- Eight a year, one for every steered crawler of a rover; left and right should be the same part.
- Job: carries the crawler's gearbox and upright drive motor from the steering output.
- Datum: steering axis; y toward the gearbox, in mm.
- Steering output, above: 12 mm pilot, six M4 on a 22 circle.
- Stop sector, above: M4 at (±5, 33.6).
- Gearbox, below, centred at y = 75, from y = 47 to 103: M4 at ±7 across and ±22 along; 3 mm dowels at ±20 along.
- Motor, above, same centre: 16 mm pilot, three M3 on a 26 circle. Its shaft goes down into the gearbox.
- Load: 221 N upward at y = 280, 86 mm to the outer side.
- At full lock a corner of the body comes to y = 67, 24 mm to one side; on the other hand's crawler, to the other side.
- Sand.

This is a cantilever with a tight spot. The weakest free section lies at the sector's screws, y = 33.6. There 221 N makes 54 N m, and a plate 50 wide and 8 thick, less two holes, has 437 mm³: 125 MPa. The 19 N m of twist adds about 25 MPa of shear. A 5 mm plate would reach about 320 MPa and yield, so 8 mm in 6061-T6 stays.

The body's corner would hit a plain 50 mm plate. I mill a waist of 20 mm radius into both edges, centred at y = 65, which leaves 34 mm and about 7 mm of clearance. The gearbox clamped underneath stiffens the plate there. With a waist on each side and symmetrical holes, one part fits left and right.

The motor's screws come from below. Their countersinks are 0.25 mm deeper than flush, because the gearbox lies over the heads.

The model, in FreeCAD:

```python
"""Crawler bracket. The steering axis is the origin; the drive motor stands at +y."""

import math
import FreeCAD as App
import Part
from FreeCAD import Vector

GEARBOX_TOP_BOLTS = tuple((u, y) for u in (-7, 7) for y in (-22, 22))
GEARBOX_DOWELS = ((0, -20), (0, 20))
GEARBOX_BACK = 17
WAIST_R = 20
WAIST_ALONG = 65
BRACKET_T, BRACKET_W = 8, 50
UNIT_OUT_BOLTS = 22
DRIVE_MOTOR = (32, 43, 110, 16, 26, 3, 6, 21)
STEER_REACH = 75
STOP_BOLTS = ((-5, 33.6), (5, 33.6))
CLEAR = {2: 2.4, 2.5: 2.9, 3: 3.4, 4: 4.5, 5: 5.5, 6: 6.6}  # clearance holes, ISO 273 medium
SUNK_SEAT = {2: 4.4, 2.5: 5.5, 3: 6.3, 4: 9.4}  # countersinks, ISO 15065
BURIED = 0.25  # where another piece lies over a head, its seat is so much deeper
Z = Vector(0, 0, 1)


def polar(r, degrees):
    return r * math.cos(math.radians(degrees)), r * math.sin(math.radians(degrees))


def ring(d, count, first=0):
    return [polar(d / 2, first + 360 * k / count) for k in range(count)]


def holes(mouths, along, d, depth, sink=0):
    """Holes that start at the mouths and run along a direction; sink is the diameter of a 90 degree countersink."""
    tools = [Part.makeCylinder(d / 2, depth, m, along) for m in mouths]
    if sink:
        tools += [Part.makeCone(sink / 2, d / 2, (sink - d) / 2, m, along) for m in mouths]
    return tools


def sunk_holes(mouths, along, screw, depth, deeper=0):
    return holes(mouths, along, CLEAR[screw], depth, SUNK_SEAT[screw] + 2 * deeper)


def level(points, z):
    return [Vector(x, y, z) for x, y in points]


half = BRACKET_W / 2
end = STEER_REACH + 38
corner_r = 20
corner_x, corner_y = half - corner_r, end - corner_r
bulge = polar(corner_r, 45)
waist_half = math.sqrt(WAIST_R**2 - (GEARBOX_BACK + WAIST_R - half) ** 2)


def side(s):
    """The edges of one long side, from the steering axis to the end; s is the sign of x."""
    waist_start = Vector(s * half, WAIST_ALONG - waist_half, 0)
    waist_end = Vector(s * half, WAIST_ALONG + waist_half, 0)
    corner_start = Vector(s * half, corner_y, 0)
    corner_mid = Vector(s * (corner_x + bulge[0]), corner_y + bulge[1], 0)
    return [
        Part.makeLine(Vector(s * half, 0, 0), waist_start),
        Part.Arc(waist_start, Vector(s * GEARBOX_BACK, WAIST_ALONG, 0), waist_end).toShape(),
        Part.makeLine(waist_end, corner_start),
        Part.Arc(corner_start, corner_mid, Vector(s * corner_x, end, 0)).toShape(),
    ]


round_end = Part.Arc(Vector(-half, 0, 0), Vector(0, -half, 0), Vector(half, 0, 0)).toShape()
flat_end = Part.makeLine(Vector(corner_x, end, 0), Vector(-corner_x, end, 0))
outline = Part.Wire([round_end] + side(1) + [flat_end] + side(-1)[::-1])
bracket = Part.Face(outline).extrude(Z * BRACKET_T)

cutters = holes([Vector(0, 0, 0)], Z, 12, BRACKET_T)
cutters += holes(level(ring(UNIT_OUT_BOLTS, 6), 0), Z, CLEAR[4], BRACKET_T)
cutters += holes(level(STOP_BOLTS, 0), Z, CLEAR[4], BRACKET_T)

drive = holes([Vector(0, 0, 0)], Z, DRIVE_MOTOR[3], BRACKET_T)
drive += sunk_holes(level(ring(DRIVE_MOTOR[4], 3, -90), 0), Z, 3, BRACKET_T, BURIED)
drive += holes(level(GEARBOX_TOP_BOLTS, 0), Z, CLEAR[4], BRACKET_T)
drive += holes(level(GEARBOX_DOWELS, 0), Z, 3.1, BRACKET_T)
cutters += [tool.translated(Vector(0, STEER_REACH, 0)) for tool in drive]

result = bracket.cut(cutters).removeSplitter()
Part.show(result)
```
